- Four push buttons on a robot's rear panel each release one axis brake. Pressed by accident, one lets an arm sink. This part must prevent that, yet leave every button usable without tools.
- Datum: the centre of the button group on the panel's flat face.
- Buttons at ±15 mm across and ±11 mm along the panel. Each has an 11.5 mm collar and stands 8 mm proud.
- An air fitting begins 30 mm to one side along the panel, and a large power socket 31 mm to the other. Across the panel, two screws with 10 mm heads stand 45 mm out, one on each side, both 5 mm off centre toward the air fitting.
- Two M4 threads in the panel hold this part, 32 mm out across the panel, one on each side of the datum.
- Knocks from boots, pallets and cable plugs; dust and mopping.
- Yearly need: 600.

A hinged cover could be left open or torn off, so the buttons sit in wells of one solid plate. The plate is 15 mm thick. A button that stands 8 mm proud ends up 7 mm below the surface, where a boot or a plug can't press it.

Each well is 18 mm wide: it clears the 11.5 mm collar and lets in one fingertip. With the buttons 22 mm apart, 4 mm of metal remains between wells, and the same at the edge. That makes the plate 48 mm wide, inside the 61 mm between fitting and socket.

It is 78 mm long, so an M4 screw fits at each end, clear of the wells. The panel screws' heads leave 80 mm between them, which gives 1 mm of play at each end. An 80 mm plate would have none: cut a few tenths too long, or met by knurled heads slightly over 10 mm, it wouldn't go in. Aluminium 6061-T6 takes knocks and doesn't rust. The outline is laser cut with 8 mm corners, and the holes are drilled in a jig.

CAD program (CadQuery, mm):

```python
"""Button guard."""

import cadquery as cq

CLEAR = {3: 3.4, 4: 4.5, 5: 5.5, 6: 6.6, 8: 9, 10: 11, 12: 13.5, 14: 15.5, 16: 17.5, 20: 22, 24: 26}

GUARD_HOLES = [(-32, 0), (32, 0)]
GUARD_T = 15

# 1 mm of play at each end, between the heads of the panel's screws
result = (
    cq.Workplane("XY")
    .rect(78, 48)
    .extrude(GUARD_T)
    .edges("|Z")
    .fillet(8)
    .faces(">Z")
    .workplane(origin=(0, 0, GUARD_T))
    .rarray(30, 22, 2, 2)
    .hole(18)
    .faces(">Z")
    .workplane(origin=(0, 0, GUARD_T))
    .pushPoints(GUARD_HOLES)
    .hole(CLEAR[4])
)
```
